A motor's power socket needs four identical contacts, 200,000 a year in all.

Each is crimped to a stranded lead of 0.5 mm² and then pushed, lead last, into a 1.32 mm hole in a glass-filled plastic wall 2.5 mm thick. It must stop by itself against the wall's inner face and stay put when the plug is pushed on. The plug's contacts take a round pin of 1.2 mm, whose tip should stand 4.2 mm beyond the wall's outer face.

Behind the wall one of the four sits in a pocket 2.1 mm across and 1 mm deep, so that it stands 1 mm further out, and there is 5 mm of depth before the lead has to bend. Resin later covers everything on that side. Current is 4.8 A continuous and 17 A for short peaks.

Everything about this contact but its knurl is round and steps down in one direction, so it can be headed from brass wire with hardly any waste. The knurl is then rolled on. C260 is ductile enough to be extruded at the tip and sunk at the barrel, and then to be crimped without splitting.

The tip is 1.2 mm across, as the plug asks. Its 1.13 mm² carries 4.8 A at 4.2 A/mm², less than half the density in the lead. The end is bevelled to find the plug's contact.

The shank is knurled, with twelve grooves. It is 1.4 mm over the ridges, 0.08 mm larger than the hole, and grips by that. A plain shank of 1.4 mm would stretch the hole by 6%, where glass-filled plastic breaks at 2 to 3%. Between the ridges it is 1.22 mm. Its mean of 1.31 mm is less than the hole, so the plastic that the ridges push aside has room between them. The shank is 1.5 mm long, because no more wall than that is left in the pocket: at 2.5 mm it would stand 1 mm out of the wall there, too thick for the plug's 1.2 mm contact. Behind it the barrel widens to 1.9 mm. This gives a shoulder that stops against the wall, covers the ends of the grooves against the resin, and still clears the 2.1 mm pocket. The barrel is 3.4 mm long, with a bore of 1.1 x 3 mm for the strands and a 0.4 mm wall to crimp.

The model, in build123d:

```python
"""Power pin."""

from build123d import *

POWER_PIN = dict(d=1.2, above=6.7, shank=1.4, shank_len=1.5, barrel=1.9, barrel_len=3.4, bore=1.1, bore_len=3)  # crimp contact for 0.5 mm2
KNURL_ROOT, KNURL_GROOVE, KNURL_COUNT = 1.22, 0.3, 12  # the shank's diameter between its ridges; diameter and number of the round grooves


def outline(points, plane=Plane.XY):
    """A polygon; a third number rounds that corner."""
    with BuildSketch(plane) as sketch:
        Polygon(*[p[:2] for p in points], align=None)
        for p in points:
            if len(p) > 2:
                fillet(sketch.vertices().sort_by_distance((*p[:2], 0))[0], p[2])
    return sketch.sketch


def half_section(points):
    """The (radius, z) outline of a round feature."""
    return outline(points, Plane.XZ)


def crimp_pin_line(d, above, shank, shank_len, barrel, barrel_len, bore, bore_len):
    """(radius, z) of a crimp contact; its barrel's shoulder lies on z = 0, and its shank is drawn over the knurl's ridges."""
    r, point, ramp, mouth = d / 2, d / 5, shank - d, -barrel_len
    return [(0, mouth + bore_len), (bore / 2, mouth + bore_len), (bore / 2, mouth), (barrel / 2, mouth), (barrel / 2, 0), (shank / 2, 0),
            (shank / 2, shank_len - ramp), (r, shank_len), (r, above - point), (r - point, above), (0, above)]


line = crimp_pin_line(**POWER_PIN)

with BuildPart() as pin:
    revolve(half_section(line), Axis.Z)
    # the knurl's grooves, from the shoulder to the shank's end
    with PolarLocations((KNURL_ROOT + KNURL_GROOVE) / 2, KNURL_COUNT, start_angle=180 / KNURL_COUNT):
        Cylinder(KNURL_GROOVE / 2, POWER_PIN["shank_len"], align=(Align.CENTER, Align.CENTER, Align.MIN), mode=Mode.SUBTRACT)

result = pin.part
```
